This link joins a welding robot's shoulder and elbow, 570 mm apart, on one side of the machine. From the robot's mid-plane, the shoulder drive's face is 156 mm out (130 mm pilot, twelve M10 on 100 mm, 8 mm dowel) and the elbow drive's 104 mm (84 mm pilot, nine M8 on 62 mm, 8 mm dowel).

Two 10 mm cable trunks roll round each drive in loops of 30 mm radius, inside radii of 92.7 and 70.7 mm, and cross between them shielded from spatter. The drives' housings end 144 and 85 mm out, and the guides that carry the loops, of those same radii, reach 7 mm further, into this link. Peak torques are 1,380 N m at the shoulder and 610 at the elbow. Two elbow buffers, 44 × 24 mm, sit 99 mm out: one 95 mm below the elbow and 48 mm forward, tilted 6°, the other 109 mm below and 15 mm back, tilted 19°. Shoulder stops strike the flanks 88 and 140 mm above the shoulder with 50 kN. Make 1,000 a year; light weight counts.

A closed hollow beam shields the trunks and is stiff for its weight, so the arm is sand cast in A356 with a core, then milled at both hubs.

At mid-length it is about 155 mm wide and 84 mm thick with 7 mm walls. With its rounded corners that gives a section modulus near 112,000 mm³, and 1,380 N m makes only 12 MPa. The outer wall thickens by up to 8 mm toward the shoulder.

The hubs are harder. Each has a milled ring room for the rolling loops, 183 and 139 mm outside, so the output boss can hang only on the web behind it. I make both webs 18 to 20 mm thick beside the boss, with 4 mm corner radii; they thin toward the hub's rounded rim, and fatigue there is to be tested.

One cast lug backs both elbow buffers, and ribs inside stand behind the places that the shoulder stops strike. A 64 × 74 mm window in the inner face gives access to the cable clamp.

The part in CadQuery (millimetres):

```python
"""Lower arm. The shoulder's axis (J2) is the y axis, y = 0 is the robot's mid-plane, the elbow (J3) lies up z, and forward is -x."""

import math
import cadquery as cq

ARM_LENGTH = 570
STOCK = 3  # left on a casting's machined faces
DRAFT = 1.5
LEAD = 0.5  # lead-in of seats, spigots and shaft ends
PITCH = {4: 0.7, 5: 0.8, 6: 1}
WAYS = {"+X": (1, 0, 0), "-X": (-1, 0, 0), "+Y": (0, 1, 0), "-Y": (0, -1, 0)}
CENTRE = [(0, 0)]


class Taps:
    def __init__(self, at, spots, d, depth):
        self.at, self.spots, self.d, self.depth = at, spots, d, depth


def facing(way, x=0, y=0, z=0):
    return cq.Location(cq.Plane((x, y, z), (0, 1, 0) if "X" in way else (1, 0, 0), WAYS[way]))


def turned(axis, angle):
    return cq.Location((0, 0, 0), axis, angle)


def placed(body, place):
    return cq.Workplane(obj=body.val().moved(place))


def polar(r, angle):
    return r * math.cos(math.radians(angle)), r * math.sin(math.radians(angle))


def ring(circle, count, start=0):
    return [polar(circle / 2, start + 360 * k / count) for k in range(count)]


def corners(length, width):
    return [(a * length / 2, b * width / 2) for a, b in ((1, 1), (-1, 1), (-1, -1), (1, -1))]


def spun(points):
    """A solid of revolution about z, from (radius, z)."""
    return cq.Workplane("XZ").polyline(points).close().revolve(360, (0, 0, 0), (0, 1, 0))


def rod(place, d, low, high, taper=0):
    """A round bar along the place's z; with a taper it narrows from low to high."""
    tip = d / 2 - abs(high - low) * math.tan(math.radians(taper))
    return placed(spun([(0, low), (d / 2, low), (tip, high), (0, high)]), place)


def barrel(place, r, low, high, corner, lean=0):
    """A drum along the place's z, with its high edge rounded."""
    drum = spun([(0, low), (r, low), (r - lean, high), (0, high)])
    return placed(drum.edges(">Z").fillet(corner), place)


def panel(place, x0, x1, y0, y1, low, high, radius=0):
    """A plate from low to high along the place's z, with its corners rounded."""
    plate = cq.Workplane().box(x1 - x0, y1 - y0, high - low, centered=False).translate((x0, y0, low))
    return placed(plate.edges("|Z").fillet(radius) if radius else plate, place)


def seat(place, d, depth=0, above=STOCK + 1):
    return rod(place, d, -depth, above)


def bores(place, spots, d, depth):
    """Plain holes right through a wall."""
    drills = cq.Workplane(origin=(0, 0, -depth - 0.2)).pushPoints(spots).circle(d / 2).extrude(depth + 0.4)
    return placed(drills, place)


def tapped(taps):
    """Tapped blind holes, with the drill's point below the thread."""
    r, pitch = taps.d / 2, PITCH[taps.d]
    drill, deep = round(taps.d - pitch + 0.01, 1), taps.depth + 2 * pitch
    tool = spun([(0, -deep - 0.18 * drill), (drill / 2, -deep), (drill / 2, -taps.depth), (r, -taps.depth), (r, 0.2), (0, 0.2)]).val()
    return cq.Workplane().newObject([tool.moved(taps.at * cq.Location((x, y, 0))) for x, y in taps.spots])


def evenly(rows, count=18):
    """Rows at even steps of their first number, on curves that never overshoot the given ones."""
    rates = [[(v - u) / (b[0] - a[0]) for u, v in zip(a, b)] for a, b in zip(rows, rows[1:])]
    slopes = [rates[0], *([2 * p * q / (p + q) if p * q > 0 else 0 for p, q in zip(a, b)] for a, b in zip(rates, rates[1:])), rates[-1]]
    out = []
    for i in range(count):
        s = rows[0][0] + (rows[-1][0] - rows[0][0]) * i / (count - 1)
        k = min(sum(row[0] <= s for row in rows), len(rows) - 1) - 1
        h = rows[k + 1][0] - rows[k][0]
        t = (s - rows[k][0]) / h
        out.append([(1 + 2 * t) * (1 - t) ** 2 * a + t * (1 - t) ** 2 * h * p + t * t * (3 - 2 * t) * b + t * t * (t - 1) * h * q
                    for a, b, p, q in zip(rows[k], rows[k + 1], slopes[k], slopes[k + 1])])
    return out


def oval(x, y0, y1, z0, z1, full):
    """A link's section across x. full: 2 an ellipse, 6 nearly square. Both halves lean in from the widest line by the draft."""
    y, half, mid, edges = (y0 + y1) / 2, (y1 - y0) / 2, (z0 + z1) / 2, []
    for high in (z1 - mid, z0 - mid):
        lean = math.tan(math.radians(DRAFT)) * abs(high)
        turns = [k * math.pi / 400 for k in range(401)]
        rise = [abs(math.sin(t)) ** (2 / full) if 0 < k < 400 else 0 for k, t in enumerate(turns)]
        fine = [cq.Vector(x, y + (half - lean * r) * math.copysign(abs(math.cos(t)) ** (2 / full), math.cos(t)), mid + high * r) for t, r in zip(turns, rise)]
        run = [0]
        for a, b in zip(fine, fine[1:]):
            run.append(run[-1] + (b - a).Length)
        points = [fine[0]]
        for k in range(1, 12):
            s = run[-1] * k / 12
            i = sum(length <= s for length in run) - 1
            points.append(fine[i] + (fine[i + 1] - fine[i]) * ((s - run[i]) / (run[i + 1] - run[i])))
        points.append(fine[-1])
        ways = [cq.Vector(0, -lean, way * high).normalized() * (run[-1] / 12) for way in (1, -1)]
        edges.append(cq.Edge.makeSpline(points, ways, parameters=[float(k) for k in range(13)], scale=False))
    return cq.Wire.assembleEdges(edges)


def link(rows, wall=0):
    """A smooth body up z through rows (z, x0, x1, y0, y1, full); with a wall, the room inside it."""
    rows, sections = evenly(rows), []
    for k, row in enumerate(rows):
        a, b = rows[max(k - 1, 0)], rows[min(k + 1, len(rows) - 1)]
        sides = [row[i] + wall * math.hypot(1, (b[i] - a[i]) / (b[0] - a[0])) * (1 if i % 2 else -1) for i in range(1, 5)]
        sections.append(oval(row[0], *sides, row[5]))
    return cq.Workplane(obj=cq.Solid.makeLoft(sections).moved(cq.Location(cq.Plane.named("ZX"))))


def blend(first, second, radius):
    """Two bodies as one, with a fillet where they meet."""
    skin, rims = second.shells().val(), second.edges().vals()

    def meeting(edge):
        middle = cq.Vertex.makeVertex(*edge.positionAt(0.5).toTuple())
        return skin.distance(middle) < 0.01 and min(rim.distance(middle) for rim in rims) > 0.01

    return first.union(second).edges().filter(meeting).fillet(radius)


MARK_LONG = 12
MARK_WIDE = 24


def mark_seat(axis, angle, r, along, slope=0, seam=1):
    """Where a zero mark lies on a drum; its x points to the joint's seam, and the drum narrows that way by the slope."""
    side = cq.Location(cq.Plane((0, 0, 0), (0, 0, seam), (1, 0, 0)))
    return axis * turned((0, 0, 1), angle) * cq.Location((r, 0, along)) * side * turned((0, 1, 0), slope)


def facet(place):
    """What a casting lacks over the flat seat of a zero mark."""
    return panel(place, -MARK_LONG / 2 - 1, MARK_LONG + 6, -MARK_WIDE, MARK_WIDE, 0, 5)


class Cycloid:
    def __init__(self, output, flange_from, bolt, out_circle, out_bolts, out_bolt):
        self.output, self.flange_from, self.bolt = output, flange_from, bolt
        self.out_circle, self.out_bolts, self.out_bolt = out_circle, out_bolts, out_bolt


J2_GEAR = Cycloid(130, 36, 8, 100, 12, 10)
J3_GEAR = Cycloid(84, 40, 5, 62, 9, 8)
HUB_PIN_D = 8  # dowels of J2 and J3


class Loop:
    def __init__(self, gear, face, seam, r):
        self.gear, self.face, self.seam, self.r = gear, face, seam, r


J2_LOOP = Loop(J2_GEAR, 156, 144, 92.7)
J3_LOOP = Loop(J3_GEAR, 104, 85, 70.7)
ARM_TRUNK = 10
LOOP_BEND = 30
GUIDE_WALL, GUIDE_LAP = 1.5, 7  # its rim laps the seam and keeps grit out


def guide_floor(loop):
    """The y of the face that the trunks roll on."""
    return loop.face - loop.gear.flange_from + loop.gear.bolt + GUIDE_WALL


J2_MARK_AT = -95
ARM_ROWS = [  # along the arm, front, back, inner face, outer face, fullness
    (-15, -92, 92, 150, 208, 5), (50, -121, 84, 148, 217, 5), (115, -135, 62, 146, 216, 5), (165, -140, 36, 135, 211, 5.5),
    (215, -142, 19, 122, 206, 6), (270, -142, 13, 118, 202, 6), (325, -140, 16, 118, 200, 6), (390, -134, 29, 118, 197, 6),
    (450, -125, 48, 117, 193, 6), (495, -113, 62, 114, 184, 5.5), (540, -88, 67, 112, 156, 4.5), (575, -68, 66, 112, 138, 4),
]
ARM_WALL, ARM_SWELL = 7, {-15: 6, 50: 8, 115: 7, 165: 3}  # toward J2 the outer wall gains so much


class Hub:
    def __init__(self, up, r, rim, face, floor, back, recess, gear, loop, anchors):
        self.up, self.r, self.rim, self.face, self.floor, self.back = up, r, rim, face, floor, back
        self.recess, self.gear, self.loop = recess, gear, loop
        self.anchors = anchors  # of the black and the grey trunk, in degrees back from upright


LOW_HUB = Hub(0, 101, J2_LOOP.seam + 1.5, J2_LOOP.face, 174, 222, 122, J2_GEAR, J2_LOOP, (6, 178))
TOP_HUB = Hub(ARM_LENGTH, 76, J3_LOOP.seam + 1.5, J3_LOOP.face, 120, 163, 82, J3_GEAR, J3_LOOP, (177, 30))
HUBS = (LOW_HUB, TOP_HUB)
HUB_ROUND, RING_CORNER, RING_WALL = 26, 4, 9
ANCHOR_HIGH = 3
ANCHOR_SCREW = 9
WINDOW = facing("-Y", -55, 115, 281) * turned((0, 0, 1), -4)
WINDOW_WIDE, WINDOW_LONG = 92, 102
BUFFER_LONG = 44
BUFFER_WIDE = 24
BUFFER_Y = 99
BUFFER_SPOTS = [(0, 10), (0, -10)]
BUFFER_TAPS = [Taps(cq.Location((x, BUFFER_Y, z)) * turned((0, 1, 0), tilt) * facing(way), BUFFER_SPOTS, 5, 12)
               for way, x, z, tilt in (("-X", -48, 475, 6), ("+X", 15, 461, 19))]
CLIP_TAPS = [Taps(facing("-Y", x, y, z), CENTRE, 6, 8) for x, y, z in ((-82, 138, 128), (20, 136, 147))]
ARM_CLEAT_TAP = Taps(WINDOW * cq.Location((0, 0, -67)), CENTRE, 6, 11.5)
ARM_EARTH_TAP = Taps(ARM_CLEAT_TAP.at, [(-24, -6)], 5, 11)
WINDOW_TAPS = Taps(WINDOW, corners(WINDOW_WIDE - 14, WINDOW_LONG - 14), 4, 8)


def hub_axis(hub):
    return cq.Location(cq.Plane((0, 0, hub.up), (0, 0, 1 if hub.up else -1), (0, 1, 0)))


def ring_floor(hub):
    """The y of the ring room's back."""
    return guide_floor(hub.loop) + 2 * LOOP_BEND + ARM_TRUNK + ANCHOR_HIGH + 0.5


def ring_room(hub):
    """The ring room's inner and outer diameter."""
    return hub.recess + 19, 2 * hub.loop.r - 2.4


def anchor_taps(hub):
    """Where the loops' moving ends are tied to the ring room's back."""
    ring_middle = sum(ring_room(hub)) / 4
    spots = [(turned((0, 0, 1), 90 - angle) * cq.Location((ring_middle, ANCHOR_SCREW, 0))).toTuple()[0][:2] for angle in hub.anchors]
    return Taps(facing("-Y", 0, ring_floor(hub), hub.up), spots, 4, 8)


def hub_cuts(hub):
    gear = hub.gear
    boss, rim = facing("-Y", 0, hub.face - 2.5, hub.up), facing("-Y", 0, hub.rim, hub.up)
    floor, back = facing("+Y", 0, hub.floor, hub.up), facing("+Y", 0, hub.back, hub.up)
    inner, outer = ring_room(hub)
    room = cq.Workplane().circle(outer / 2).circle(inner / 2).extrude(ring_floor(hub) - hub.rim).edges("<Z").fillet(RING_CORNER)
    r, through = gear.output / 2, hub.floor - hub.face
    pilot = spun([(0, -2.5), (r, -2.5), (r, -LEAD), (r + LEAD, 0), (r + LEAD, 0.01), (0, 0.01)])
    return [
        seat(rim, 2 * hub.r + 6),  # hub rim
        seat(rim, 2 * hub.loop.r + 1, GUIDE_LAP - 0.5, 0.5),  # guide's room
        placed(room, facing("-Y", 0, ring_floor(hub), hub.up)),  # ring room
        seat(boss, hub.recess + 22),  # output boss
        placed(pilot, boss),  # output pilot
        seat(boss, 25, 8, 0.5),  # grease pocket
        seat(back, hub.recess + 22, above=14 if hub.up else 8),  # cap seat
        seat(back, hub.recess, hub.back - hub.floor, 8),  # screw recess
        bores(floor, ring(gear.out_circle, gear.out_bolts), gear.out_bolt + 1, through),  # output screws
        bores(floor, [polar(gear.out_circle / 2 + 3, 180 / gear.out_bolts)], HUB_PIN_D, through),  # dowel, midway between two output screws
        bores(floor, CENTRE, 10, through),  # grease plug
        tapped(Taps(back, ring(hub.recess + 9, 4, 45), 4, 9)),  # hub cap
    ]


ARM_MARKS = [mark_seat(cq.Location(cq.Plane.named("ZX", (0, 0, hub.up))), angle, hub.r - 1.3, hub.rim + 8, -1.3, -1)
             for hub, angle in ((LOW_HUB, J2_MARK_AT), (TOP_HUB, -90))]


def buffer_edges(k, beyond=2):
    """Points just beyond both ends of a J3 buffer, as (z, x) from J3; the one nearer J3 first."""
    ends = [(BUFFER_TAPS[k].at * cq.Location((0, side * (BUFFER_LONG / 2 + beyond), 0))).toTuple()[0] for side in (-1, 1)]
    return sorted((cq.Vector(z - ARM_LENGTH, x, 0) for x, _, z in ends), key=lambda end: end.Length)


def arm_outside():
    arm = link(ARM_ROWS)
    for hub in HUBS:
        arm = blend(arm, barrel(hub_axis(hub), hub.r, hub.rim - STOCK, hub.back + STOCK, HUB_ROUND, 1.5), 8)
    for hub in HUBS:
        arm = arm.cut(rod(facing("+Y", z=hub.up), hub.recess - 8, hub.floor + STOCK, 230, -DRAFT))

    frame = cq.Sketch().rect(WINDOW_WIDE + 4, WINDOW_LONG + 4).vertices().fillet(9)
    arm = arm.union(placed(cq.Workplane().placeSketch(frame).extrude(24, taper=DRAFT), WINDOW * cq.Location((0, 0, -22))))

    first, last = buffer_edges(0), buffer_edges(1)  # one lug backs both buffers, and runs into the hub
    lug = [first[0].normalized() * (TOP_HUB.r - 4), *first, *last[::-1], last[0].normalized() * (TOP_HUB.r - 4)]
    arm = arm.union(
        cq.Workplane("ZX", origin=(0, BUFFER_Y - BUFFER_WIDE / 2, ARM_LENGTH))
        .polyline(lug).close().extrude(44)
        .edges("|Y").fillet(3)
    )
    for taps in CLIP_TAPS:
        arm = arm.union(rod(taps.at, 26, -18, 0, 8))
    for place in ARM_MARKS:
        arm = arm.cut(facet(place))
    return arm


def arm_core():
    """The hollow of the arm, and the ring rooms in its hubs where the harness rolls. A wall parts them, with a mouth for the trunks."""
    inside = link([(*row[:4], row[4] - ARM_SWELL.get(row[0], 0), row[5]) for row in ARM_ROWS], ARM_WALL)
    core = cq.Workplane().box(400, 300, ARM_LENGTH - 50 - 58, centered=(True, False, False)).translate((0, 0, 58))
    for hub in HUBS:
        core = core.cut(rod(hub_axis(hub), ring_room(hub)[1] + 2 * RING_WALL, -1, 301))
    core = core.edges("|Y").filter(lambda edge: abs(edge.Center().x) < 100).fillet(10)
    for hub, angle, wide, low in ((LOW_HUB, 30, 70, 160), (TOP_HUB, 152, 56, 122)):
        mouth = cq.Location((0, 0, hub.up)) * turned((0, 1, 0), angle)
        core = core.union(panel(mouth, -wide / 2, wide / 2, low, ring_floor(hub) - 2, hub.r / 2, 1.5 * hub.r, 9))
    core = core.intersect(inside)

    core = core.cut(rod(facing("+Y", z=TOP_HUB.up), TOP_HUB.recess + 48, ring_floor(TOP_HUB) - 2, 200))
    for taps in CLIP_TAPS:
        core = core.cut(rod(taps.at, 18, -17, 0))
    core = core.cut(panel(WINDOW, -WINDOW_WIDE / 2, WINDOW_WIDE / 2, -WINDOW_LONG / 2, WINDOW_LONG / 2, -16, 0, 8))
    core = core.cut(panel(ARM_CLEAT_TAP.at, -32, 18, -15, 15, -16, 0, 6))
    for x, z in ((-131, 88), (52, 140)):  # ribs behind the places that meet the J2 buffers
        core = core.cut(rod(facing("+Y", x, 0, z), 30, 130, 220))
    for hub in HUBS:
        inner, outer = ring_room(hub)
        core = core.union(barrel(hub_axis(hub), outer / 2 - 2, hub.rim - 20, ring_floor(hub) - 2, 5))
        core = core.cut(rod(hub_axis(hub), inner + 4, hub.face - 2.5 - STOCK, 230))
    return core.union(panel(WINDOW, -32, 32, -37, 37, -25, 20, 14))


arm = arm_outside().cut(arm_core())

window_seat = panel(WINDOW, -WINDOW_WIDE / 2 - 8, WINDOW_WIDE / 2 + 8, -WINDOW_LONG / 2 - 8, WINDOW_LONG / 2 + 8, 0, STOCK + 3, 10)
ARM_TAPS = [WINDOW_TAPS, *CLIP_TAPS, *BUFFER_TAPS, *(anchor_taps(hub) for hub in HUBS), ARM_CLEAT_TAP, ARM_EARTH_TAP]
for tool in [*hub_cuts(LOW_HUB), *hub_cuts(TOP_HUB), window_seat, *(tapped(taps) for taps in ARM_TAPS)]:
    arm = arm.cut(tool, clean=False)

result = arm
```
